To hang a fishing line on a bait boat, the angler lifts a spring-loaded release pin with one wet finger, and this tab is what the finger pushes, 3,000 a year. The pin is 2.5 mm thick and has a 7 mm collar that bears on the tab from above; at rest the tab sits on a ledge, the datum, inside a round guide with a 7.3 mm bore, and leaves it forward through a slot 5.4 mm wide. The guide is up to 12.5 mm across, a housing closes the space 13.5 mm above the ledge, the transom is 10.6 mm forward of the pin's axis at its nearest, and the tab must rise 6 mm against 0.8 N, often under water.

The tab slides in a plastic slot and has to grip a steel pin without a fastener. Acetal does both: it runs freely when wet, and is springy enough for a press fit. The eye's hole is 2.42 mm, 0.08 mm under the pin, and the collar above it carries the lifting force, so the fit only has to stop the tab dropping off.

The eye and its arm are 5 mm wide, with 0.2 mm of play on each side of the slot, and 2 mm thick. Outside the guide the arm cranks up to two wings, 24 mm over both, one either side of the guide, so a finger can push from left or right. Their tops lie 7.2 mm above the ledge; raised 6 mm, they stop 0.3 mm short of the housing. They reach 10.2 mm forward, just clear of the transom. The crank's aft face leans 5 degrees, so the mould's halves can shut on it.

The model, in CadQuery:

```python
"""Lift tab. An eye under the pin's collar, cranked up to two wings that a finger pushes from below, either side of the guide.

The origin lies on the pin's axis, 77.5 mm under the ledge that the tab rests on; y points forward, z up.
"""

import math
import cadquery as cq

GUIDE_D = 12.5
SHUT_OFF = 5  # lean of the edges along which a mould's halves shut on each other
RIG_SEAT_Z = 77.5
LIFT_W, LIFT_T, LIFT_Y, LIFT_Z, LIFT_SPAN, LIFT_REACH = 5, 2, 6.6, 82.7, 24, 10.2  # the finger tab that lifts the pin
COLLAR_Z = RIG_SEAT_Z + LIFT_T
PIN_D = 2.5


def tan(degrees):
    return math.tan(math.radians(degrees))


eye = (
    cq.Workplane("XY", origin=(0, 0, RIG_SEAT_Z))
    .moveTo(-LIFT_W / 2, LIFT_Y + LIFT_T)
    .lineTo(-LIFT_W / 2, 0)
    .threePointArc((0, -LIFT_W / 2), (LIFT_W / 2, 0))
    .lineTo(LIFT_W / 2, LIFT_Y + LIFT_T)
    .close()
    .moveTo(0, 0)
    .circle((PIN_D - 0.08) / 2)
    .extrude(LIFT_T)
)

# the crank's aft face leans, for the mould's halves to shut on
crank = (
    cq.Workplane("YZ")
    .polyline([
        (LIFT_Y - (LIFT_Z - COLLAR_Z) * tan(SHUT_OFF), COLLAR_Z),
        (LIFT_Y + LIFT_T, COLLAR_Z),
        (LIFT_Y + LIFT_T, LIFT_Z),
        (LIFT_Y, LIFT_Z),
    ])
    .close()
    .extrude(LIFT_W / 2, both=True)
)

guide = cq.Workplane("XY", origin=(0, LIFT_Y - 6, LIFT_Z)).box(GUIDE_D, 6, LIFT_T, centered=(True, False, False))
wings = (
    cq.Workplane("XY", origin=(0, LIFT_REACH - 6, LIFT_Z))
    .box(LIFT_SPAN, 6, LIFT_T, centered=(True, False, False))
    .edges("|Z")
    .fillet(1)
    .cut(guide)
)

result = eye.union(crank).union(wings)
```
